Lower body half of a palm-sized quadcopter with four arms that swing flat. Datum: body centre, z up from the table, lens toward −y.

- Arm rings at x, y = ±15.75: 9.1 mm across, bore 3.6, z 15.4 to 17.9. Each swings 110° anticlockwise from the outward diagonal, with a 5 mm wide beam.
- A sprung bump on each ring, 198° from the beam, free tip at radius 5.12, must be held at both ends.
- Two 0.5 mm leads run from under each ring into the body.
- Upper shell: joint at z 18, sockets 3.5 mm wide to z 18.6 over the pivots; 1.4 × 8 screws from below.
- Hot video board (Wi-Fi), 20 mm wide, underside z 3.4. Over it the cell, 20 × 24.5 × 7.5 mm, underside z 5.7, front end at y −11.6.
- Flight board: underside z 15.5, 1.3 mm holes at (±11.7, ±6.6).
- Camera neck 5.6 mm, z 16.7, lowered in; behind the wall its holder is 6.5 mm square.
- On the flight board's −x edge: charge socket, z 16.3 to 19.7, and under the board a slide switch, lever at z 14.8, for a fingertip.
- Lamps shine out at the rear and, in front, at x = ±5.7.
- Belly marked at each corner for its propeller: one dot for A, two for B.
- 10 N down on an arm, 14.6 mm from its pivot.
- 100,000 a year; mould without slides.

Everything here has to open up or down, so rings, boards and camera all enter from above. I mould it in ABS with 1 mm walls.

Each ring turns on a 3.4 mm post with 0.2 mm of play. The post reaches z 18.6, into the upper shell's socket, so the screw through it clamps the shells and not the ring. The ring's seat is at z 15.3; below it a chamber 1.6 mm deep gives the leads room to move.

The wall round the ring has a radius of 4.7 mm and two notches 110° apart. Both are shallower than the bump's free reach, so it stays sprung. Their floors reach radius 4.98, beyond the 4.8 mm cup, so a lug of 5.9 mm radius carries the folded notch.

Ribs hold the video board over ten slots, 1.2 mm wide, that let heat out. Four pillars with pointed pegs take the flight board.

The model, in build123d:

```python
"""Lower shell."""

import math
from build123d import *

DIAGONAL = 45
PIVOT = 15.75  # the four pivots stand on a square of twice this
FOLD = 110  # each arm folds anticlockwise
CORNERS = {"rear left": 0, "rear right": 90, "front right": 180, "front left": 270}
WALL = 1
INSIDE_R = 0.3
DRAFT = 1
SEAM = 18  # where the shells meet
WAIST, TAIL_Y, HOOD_Y, HOOD_W = 13.5, 14.2, 14.8, 8.8
SIDE_FLANK = [(15, -11), (15, -8), (WAIST, 0), (15.8, 10.8)]
REAR_FLANK = [(11, 15), (4.5, 15.1), (0, TAIL_Y), (-10.8, 16.1)]
FRONT_FLANK = [(-11, -15), (-HOOD_W / 2, -HOOD_Y), (HOOD_W / 2, -HOOD_Y), (10.8, -16.1)]
FLANKS = [SIDE_FLANK, REAR_FLANK, [(-x, -y) for x, y in SIDE_FLANK], FRONT_FLANK]
TAIL_W, TAIL_Z = 11.6, 16.5  # opening for the rear lamps
PORT_W, PORT_Z = 8, 13.9  # opening for the switch, with a hollow for a fingertip under it
LAMP_X, LAMP_W = 5.7, 1.6  # openings for the front lamps
BOSS_R = 4.8
POST_D, POST_TOP, SHOULDER_R = 3.4, 18.6, 2.25  # the lower shell's post, on which the arm turns
SEAT_Z, CHAMBER_Z = 15.3, 13.7  # the ring's seat, and the floor of the leads' chamber under it
SCREW_D = 1.4
SCREW_HEAD_D = 2.7
SCREW_HEAD_H = 1.15
SCREW_Z = 13.4
CUP_Z = CHAMBER_Z - WALL
LUG_R, LUG_END = 5.9, 4.4  # carries the race and the folded arm's notch
SWEEP_PLAY = 0.1  # between the lower shell and an arm that stands on a stop
WIRE_GATE_Y, WIRE_GATE_W = 0.2, 2.4  # lets the motor leads into the body
BELLY_Z, CHINE, TUB_LEAN = 0.9, 1.8, 0.15
BOX_X, HAUNCH_Z = 12.5, 9.8
TUB_CORNER = 17.5  # from the middle to the corner walls, along the diagonals
VENTS, VENT_PITCH, VENT_W, VENT_FROM, VENT_TO = 5, 2.4, 1.2, 1, 11.2
PEG_X, PEG_Y, PEG_D, PEG_H, PILLAR_D = 11.7, 6.6, 1.1, 2.4, 1.8
RIB_T, RIB_DRAFT, CRADLE_Y = 1.2, 0.6, -12
DOTS, DOT_D, DOT_H, DOT_PITCH = {"A": 1, "B": 2}, 0.8, 0.2, 1.4
HANDS = {"rear left": "B", "rear right": "A", "front right": "B", "front left": "A"}
BELLY_DOT_R = 12.3
ARM_W = 5
RING_R = 4.55
RACE_R = RING_R + 0.15  # the shell's wall round the ring
DETENT_AT, DETENT_R = 198, 0.6
DETENT_H, DETENT_PRELOAD = 0.42, 0.22  # the bump's reach into the race and into a notch's flank; the ring's play takes 0.1 of each
OPEN_FLANK, FOLDED_FLANK = 10, 40  # degrees
NOTCH_LEAD_W, NOTCH_LEAD_H, NOTCH_LEAD_PLAY = 0.4, 0.6, 0.15  # lead-in of the open notch, and its mouth's room round the unbent bump
LENS_Z = 16.7
CAMERA_W = 6.5
CAMERA_NECK_D = 5.6
CAMERA_PLAY = 0.1  # to the hood and the window
BOARD_T = 0.8
FLIGHT_Z = 15.5
WIFI_Z = 3.4
WIFI_W = 20
WIFI_TOP = WIFI_Z + BOARD_T
DOWN = (Align.CENTER, Align.CENTER, Align.MAX)


def polar(radius, degrees):
    return radius * math.cos(math.radians(degrees)), radius * math.sin(math.radians(degrees))


def pivot(corner):
    """The frame of an open arm: on its pivot axis, x along the arm."""
    return Rot(0, 0, CORNERS[corner]) * Pos(PIVOT, PIVOT) * Rot(0, 0, DIAGONAL)


PIVOTS = [pivot(corner) for corner in CORNERS]
PEGS = [(x, y) for x in (-PEG_X, PEG_X) for y in (-PEG_Y, PEG_Y)]
BUMP_AT = polar(RACE_R + DETENT_H - DETENT_R, DETENT_AT)


def cut_back(end, inner):
    """Where a flank's last edge meets the tub's corner wall."""
    a, b = (abs(x) + abs(y) for x, y in (end, inner))
    return Vector(end) + (Vector(inner) - Vector(end)) * ((a - TUB_CORNER * math.sqrt(2)) / (a - b))


def body_plan(z, inset=0, corner_walls=False):
    points = []
    for a, b, c, d in FLANKS:
        points += [cut_back(a, b), Vector(b), Vector(c), cut_back(d, c)] if corner_walls else map(Vector, (a, b, c, d))
    inward = [Vector(0, 0, 1).cross(p - points[i - 1]).normalized() for i, p in enumerate(points)]
    mitres = [(m + n) / (1 + m.dot(n)) for m, n in zip(inward, inward[1:] + inward[:1])]
    with BuildSketch(Plane.XY.offset(z)) as plan:
        Polygon(*[p + mitre * inset for p, mitre in zip(points, mitres)], align=None)
    return plan.sketch


def turned(*profile):
    """A body of revolution about z from (radius, z) points; a third number rounds that corner."""
    with BuildPart() as body:
        with BuildSketch(Plane.XZ) as section:
            Polygon(*[p[:2] for p in profile], align=None)
            for r, z, rounding in (p for p in profile if len(p) == 3):
                fillet(section.vertices().sort_by_distance((r, z))[0], rounding)
        revolve(axis=Axis.Z)
    return body.part


def lens_window():
    """The hole for the camera's neck; below the seam it runs straight up, so that the camera drops in."""
    radius = CAMERA_NECK_D / 2 + CAMERA_PLAY
    with BuildPart() as window:
        with BuildSketch(Plane.XZ.offset(HOOD_Y - WALL - 0.5)):
            with Locations((0, LENS_Z)):
                Circle(radius)
                Rectangle(2 * radius, SEAM - LENS_Z, align=(Align.CENTER, Align.MIN))
        extrude(amount=WALL + 1)
    return window.part


def tub(inset=0):
    """The lower shell's body, with haunches, a chamfered belly and the hollow under the switch; with an inset, the room inside it."""
    mitre, chine_z, box_x = inset * math.tan(math.pi / 8), BELLY_Z + CHINE, BOX_X - inset
    rows = [(BELLY_Z + inset, CHINE + TUB_LEAN + mitre), (chine_z + mitre, TUB_LEAN + inset), (SEAM, inset)]
    sections = [body_plan(z, lean, corner_walls=True) for z, lean in rows]
    side = [(box_x - 0.1 - chine_z, mitre), (box_x - 0.1, chine_z + mitre), (box_x, HAUNCH_Z + mitre), (box_x + 10, HAUNCH_Z + mitre + 10)]
    with BuildPart() as body:
        loft(sections, ruled=True)
        with BuildSketch(Plane.XZ):
            Polygon(*side, *[(-x, z) for x, z in side[::-1]], align=None)
        extrude(amount=2 * PIVOT, both=True, mode=Mode.INTERSECT)
        with BuildSketch(Plane.XY.offset(HAUNCH_Z + mitre)):
            with Locations((-box_x, 0)):
                Rectangle(5, PORT_W - 0.5 + 2 * inset, align=(Align.MAX, Align.CENTER))
        extrude(amount=PORT_Z - HAUNCH_Z - mitre, taper=DRAFT, mode=Mode.SUBTRACT)
    return body.part


def detent_notch(slope, way):
    """A notch for a bump on the x axis, which climbs out anticlockwise (way 1) or clockwise over an even slope. The bump rests on that flank and never reaches the floor."""
    tip = RACE_R + DETENT_H - DETENT_PRELOAD
    rest, floor, brink, back = tip + DETENT_R * (1 / math.cos(math.radians(slope)) - 1), tip + 0.08, RING_R, -way * 9
    flank = [polar(r, way * math.degrees((rest - r) / RACE_R / math.tan(math.radians(slope)))) for r in (floor, (floor + brink) / 2, brink)]
    with BuildPart() as notch:
        with BuildSketch(Plane.XY.offset(SEAT_Z)):
            with BuildLine():
                ThreePointArc(*flank)
                Polyline(flank[-1], (RING_R - 1, 0), polar(RING_R - 0.5, back), polar(floor - 0.1, back), polar(floor, 2 * back / 3), flank[0])
            make_face()
        extrude(amount=SEAM - SEAT_Z, dir=(0, 0, 1))
    return notch.part


def ring_room():
    """What an arm sweeps in the lower shell, with the race and its notches, and under it the chamber and the gate of the leads."""
    half, out = ARM_W / 2 + SWEEP_PLAY, LUG_R + 1
    swept = [[(0, -w), (out, -w), polar(out + 2, FOLD / 3), polar(out + 2, 2 * FOLD / 3), Vector(out, w).rotate(Axis.Z, FOLD), Vector(0, w).rotate(Axis.Z, FOLD)] for w in (half, half + 0.04)]
    narrow_r, mouth_r = BOSS_R - 0.95, DETENT_R + NOTCH_LEAD_PLAY
    race = turned((0, CHAMBER_Z), (narrow_r - 0.03, CHAMBER_Z, INSIDE_R), (narrow_r, SEAT_Z), (RACE_R, SEAT_Z), (RACE_R + 0.025, SEAM), (0, SEAM))
    wide = turned((0, CHAMBER_Z), (RACE_R - 0.03, CHAMBER_Z, INSIDE_R), (RACE_R, SEAT_Z), (0, SEAT_Z))
    notches = [Rot(0, 0, DETENT_AT) * detent_notch(OPEN_FLANK, 1), Rot(0, 0, DETENT_AT + FOLD) * detent_notch(FOLDED_FLANK, -1)]
    with BuildPart() as room:
        add(wide)
        with BuildSketch(Plane.XY.offset(SEAT_Z)):
            with Locations((LUG_END - 1.3, 0)):
                Rectangle(2 * LUG_R, LUG_R, align=Align.MAX)
        extrude(amount=CHAMBER_Z - SEAT_Z, taper=DRAFT, mode=Mode.INTERSECT)
        for z, corners in zip((SEAT_Z, SEAM), swept):
            with BuildSketch(Plane.XY.offset(z)):
                Polygon(*corners, align=None)
        loft(ruled=True)
        add([race, *notches])
        # a lead-in bends the tongue as the open arm goes down its post
        with Locations((*BUMP_AT, SEAM)):
            Cone(mouth_r - NOTCH_LEAD_W, mouth_r, NOTCH_LEAD_H, align=DOWN)
        with BuildSketch(Plane.YZ.offset(-SHOULDER_R - 0.5)):
            with Locations((WIRE_GATE_Y, CHAMBER_Z)):
                Trapezoid(WIRE_GATE_W, SEAM - CHAMBER_Z, 90 + DRAFT, align=(Align.CENTER, Align.MIN))
        extrude(amount=-4)
    return room.part


def screw_hole():
    """Through a post, with a well for the screw's head."""
    well_r, hole_r = SCREW_HEAD_D / 2 + 0.12, SCREW_D / 2 + 0.05
    return turned((0, CUP_Z - WALL), (well_r + 0.05, CUP_Z - WALL), (well_r, SCREW_Z), (hole_r, SCREW_Z), (hole_r + 0.05, POST_TOP), (0, POST_TOP))


def lower_boss():
    """The cup under an arm's ring, and the lug that widens it on one side."""
    head_z, post_r = SCREW_Z - SCREW_HEAD_H - 0.1, SCREW_HEAD_D / 2 + WALL
    cup = turned((0, head_z), (post_r, head_z), (post_r + 0.9, CUP_Z), (BOSS_R - 0.5, CUP_Z), (BOSS_R - 0.05, CUP_Z + 0.5), (BOSS_R, SEAM), (0, SEAM))
    lug = turned((0, CUP_Z), (LUG_R - 0.7, CUP_Z), (LUG_R - 0.08, CUP_Z + 0.6), (LUG_R, SEAM), (0, SEAM))
    with BuildPart() as boss:
        add(lug)
        with BuildSketch(Plane.XY.offset(SEAM)):
            with Locations((LUG_END, -ARM_W / 2)):
                Rectangle(2 * LUG_R, LUG_R, align=Align.MAX)
        extrude(amount=CUP_Z - SEAM, taper=RIB_DRAFT, mode=Mode.INTERSECT)
        add(cup)
        with Locations(Rot(0, 0, FOLD) * Pos(LUG_END, ARM_W / 2, SEAT_Z - WALL)):  # ends the flank beside the folded arm
            Box(1.5, 1.5, SEAM - SEAT_Z + WALL, align=(Align.MAX, Align.MIN, Align.MIN))
    return boss.part


def rim_notches():
    """Openings for the socket and the switch, the rear lamps and the two front lamps."""
    notches = [(-WAIST, 0, 4, PORT_W, PORT_Z), (0, TAIL_Y, TAIL_W, 4, TAIL_Z), *[(x, -HOOD_Y, LAMP_W, 3, TAIL_Z) for x in (-LAMP_X, LAMP_X)]]
    with BuildPart() as cut:
        for x, y, length, width, sill in notches:
            with BuildSketch(Plane.XY.offset(SEAM)):
                with Locations((x, y)):
                    Rectangle(length, width)
            extrude(amount=sill - SEAM, taper=3)
    return cut.part


def vents():
    """Slots in the belly, under the Wi-Fi board; they run up into the chamfer, and so stay open over a table."""
    with BuildPart() as slots:
        with BuildSketch(Plane.XY.offset(BELLY_Z)):
            with GridLocations(VENT_FROM + VENT_TO, VENT_PITCH, 2, VENTS):
                SlotOverall(VENT_TO - VENT_FROM, VENT_W)
        extrude(amount=CHINE + WALL, taper=-DRAFT)
    return slots.part


outside, inside, boss, sweep_room, window = tub(), tub(WALL), lower_boss(), ring_room(), lens_window()
floor, notches, slots, hole, post_r = BELLY_Z + WALL, rim_notches(), vents(), screw_hole(), POST_D / 2
post = turned((0, CHAMBER_Z), (SHOULDER_R + 0.03, CHAMBER_Z), (SHOULDER_R, SEAT_Z), (post_r, SEAT_Z), (post_r, POST_TOP - 0.3), (post_r - 0.25, POST_TOP), (0, POST_TOP))
pillar = turned((0, floor), (PILLAR_D / 2 + 0.14, floor), (PILLAR_D / 2, FLIGHT_Z), (PEG_D / 2, FLIGHT_Z), (PEG_D / 2 - 0.02, FLIGHT_Z + PEG_H - 0.6), (PEG_D / 4, FLIGHT_Z + PEG_H), (0, FLIGHT_Z + PEG_H))
with BuildPart() as fittings:
    # pillars with pointed pegs, which enter the flight board's holes
    with Locations(*PEGS):
        add(pillar)
    # stepped ribs that carry and centre the Wi-Fi board
    for x, z in ((WIFI_W / 2 - 0.8, WIFI_Z), (WIFI_W / 2 + 0.1, WIFI_TOP)):
        with BuildSketch(Plane.XY.offset(floor)):
            with GridLocations(2 * x + 3, 2 * PEG_Y, 2, 2):
                Rectangle(3, RIB_T - 0.15)
        extrude(amount=z - floor, taper=RIB_DRAFT)
    # the camera's cradle, which also stops the cell and the Wi-Fi board
    with BuildSketch(Plane.XY.offset(floor)):
        with Locations((0, CRADLE_Y + 0.1)):
            with GridLocations(CAMERA_W, 0, 2, 1):
                Rectangle(RIB_T, 3, align=(Align.CENTER, Align.MAX))
    extrude(amount=LENS_Z - CAMERA_W / 2 - floor, taper=RIB_DRAFT)
    add(inside, mode=Mode.INTERSECT)
with BuildPart() as shell:
    add(outside)
    # shoulders, and on them the lower bosses with their posts
    with BuildSketch(Plane.XY.offset(SEAM)):
        with Locations(*[p * Pos(-BOSS_R + 0.2, 0) for p in PIVOTS]):
            Rectangle(2, 8)
        add(body_plan(0), mode=Mode.INTERSECT)
    extrude(amount=CUP_Z - SEAM, taper=DRAFT)
    with Locations(*PIVOTS):
        add(boss)
    add(inside, mode=Mode.SUBTRACT)
    with Locations(*PIVOTS):
        add(sweep_room, mode=Mode.SUBTRACT)
        add(post)
        add(hole, mode=Mode.SUBTRACT)
    # openings for lens, socket, switch, lamps and air
    add(window, mode=Mode.SUBTRACT)
    add(notches, mode=Mode.SUBTRACT)
    add(slots, mode=Mode.SUBTRACT)
    add(fittings.part)
    for corner, turn in CORNERS.items():
        with Locations(Rot(0, 0, turn + DIAGONAL) * Pos(BELLY_DOT_R, 0, BELLY_Z)):
            with GridLocations(0, DOT_PITCH, 1, DOTS[HANDS[corner]]):
                Cylinder(DOT_D / 2, DOT_H, align=DOWN)

result = shell.part
```
